One sheet of the armature core of a two-pole, 12 V motor.
- The finished core is 32 mm high and is pressed on a knurled 10 mm shaft.
- The magnets' inner faces lie at radius 27.0 and cover 125° each. They send 0.6 mWb a pole through the core. Keep 0.5 to 0.8 mm of air between.
- Twelve coils of 14 turns in 12 slots: each slot takes 28 wires of 1.0 mm inside a lining that needs 0.95 mm all round. The wire is laid in from outside by a machine.
- About 3,000 rpm, so the field in the steel reverses some 100 times a second.
- 0.45 N m; winding at up to 130 °C.
- Cores must reach the shaft press in one piece, without hand stacking.
- 6.4 million sheets a year.

A field that reverses 100 times a second would heat solid steel, so the core is made of 0.5 mm electrical steel M400-50A, insulated on both faces. At millions a year it comes from a progressive die.

The outside is 52.8 mm, which leaves 0.6 mm of air. The teeth are 2.8 mm wide with parallel sides. About 4.2 of them share a pole's flux: 0.6 mWb/(4.2 × 2.8 × 32 mm) is 1.6 T, high but usable. The slots take the rest, from radius 12 to 24.4. Their 1.4 mm corners spare punch and lining. The mouths are 2.4 mm, over two wire diameters, so the wire runs in freely.

Four half-sheared pegs, 2 mm across and 0.25 high, press 0.02 mm tight into the pits of the sheet punched before. The die's last punch thus locks each sheet to the one before. If every sheet had pegs, each core would lock to the next as well, and the stack would never part into cores of 64. So the die has punches that act on every 64th sheet only, the first of each core, and pierce four 1.98 mm holes right through it, in place of pegs and pits. The program draws this sheet when PARTING is True, and the other 63 when it is False. Pegs and holes sit at radius 8.5, with about 2.5 mm of steel on either side. The 9.94 mm bore is tight on the shaft.

CAD program (CadQuery, mm):

```python
"""Lamination."""

from math import cos, radians, tan
import cadquery as cq

CORE_D = 52.8
CORE_BORE = 9.94
LAMINATION_T = 0.5
LOCKS, LOCK_R, LOCK_D, LOCK_H, LOCK_GRIP = 4, 8.5, 2, 0.25, 0.02  # half-sheared pegs, tight in the pits of the sheet punched before: the core leaves the die as one pack
PARTING = False  # True draws the first sheet of each core, every 64th: through holes instead of pegs and pits part it from the core before
SLOTS, TOOTH, SLOT_FROM, SLOT_TO, SLOT_CORNER, SLOT_MOUTH = 12, 2.8, 12, 24.4, 1.4, 2.4
SLOT_AT = 180 / SLOTS


def slot_corners():
    half = radians(SLOT_AT)
    side = [(x, x * tan(half) - TOOTH / 2 / cos(half)) for x in (SLOT_FROM, SLOT_TO)]
    return [(x, -y) for x, y in side] + side[::-1]


def slot(mouth):
    """One armature slot along +x, with a mouth of that width."""
    opening = cq.Workplane("XY").center(SLOT_TO + 1, 0).rect(5, mouth).extrude(LAMINATION_T)
    return (
        cq.Workplane("XY")
        .polyline(slot_corners())
        .close()
        .extrude(LAMINATION_T)
        .edges("|Z")
        .fillet(SLOT_CORNER)
        .union(opening)
    )


cutout = slot(mouth=SLOT_MOUTH)
lamination = cq.Workplane("XY").circle(CORE_D / 2).circle(CORE_BORE / 2).extrude(LAMINATION_T)
for i in range(SLOTS):
    lamination = lamination.cut(cutout.rotate((0, 0, 0), (0, 0, 1), SLOT_AT + i * 360 / SLOTS))

pegs = (
    cq.Workplane("XY")
    .workplane(offset=LAMINATION_T)
    .polarArray(LOCK_R, 0, 360, LOCKS)
    .circle(LOCK_D / 2)
    .extrude(LOCK_H)
)
pits = (
    cq.Workplane("XY")
    .polarArray(LOCK_R, 0, 360, LOCKS)
    .circle((LOCK_D - LOCK_GRIP) / 2)
    .extrude(LAMINATION_T if PARTING else LOCK_H)
)

result = lamination.cut(pits) if PARTING else lamination.union(pegs).cut(pits)
```
